- In a 380 bar relief valve, this piece passes the spring's force to the ball and keeps the two in line.
- Datum: the edge of the valve seat, 1.5 mm across, at the end of a 6 mm bore. Distances count along the bore, away from the seat.
- Ball: 3 mm across, its centre at 1.3 mm when shut.
- Spring: 1.1 mm wire, 5.6 mm outside, 3.4 mm inside. Its near end must stand at 4 mm, because that sets the opening pressure.
- The screw behind the spring has a stub that ends at 12.5 mm.
- Oil leaves by a 3 mm hole in the bore's side, centred at 3 mm, and must get past this piece.
- Force: 38 N/mm² × 1.77 mm² = 67 N. The piece lifts by some tenths of a millimetre, in hydraulic oil up to 70 °C.
- 3,000 a year.

The ball sits in a 90° cone, which centres it without a close fit in the bore. The cone's mouth is 2.84 mm across, and the ball touches it on a ring of about 2.1 mm.

Round the cone, a rim 5.4 mm across and 2 mm thick takes the spring. It runs from 2 to 4 mm below the seat, so the spring's end stands where the pressure setting needs it. In the 6 mm bore the rim leaves 0.3 mm all round for the oil.

A 3 mm pin goes into the spring with 0.2 mm of play a side. It is 4 mm long and ends at 8 mm, 4.5 mm short of the screw's stub, so it cannot block the ball's lift.

The load is only 67 N, so free-cutting 11SMnPb30 will do, turned from bar. Cone, rim and pin are cut in one chucking, which keeps ball and spring on one axis.

The model, in CadQuery:

```python
"""Relief cup. Centres the relief ball on the spring.
z counts from the face round the cone, which lies 2 mm from the valve seat, and runs away from the seat."""

import cadquery as cq

CUP_RIM = 2
CUP_PROFILE, CUP_CONE = [(2.7, 0), (2.7, CUP_RIM), (1.5, CUP_RIM), (1.5, 5.6), (1.1, 6)], 1.42


cup = (
    cq.Workplane("XZ")
    .polyline([(0, CUP_CONE), (CUP_CONE, 0), *CUP_PROFILE, (0, CUP_PROFILE[-1][1])])
    .close()
    .revolve(360, (0, 0, 0), (0, 1, 0))
)

result = cup
```
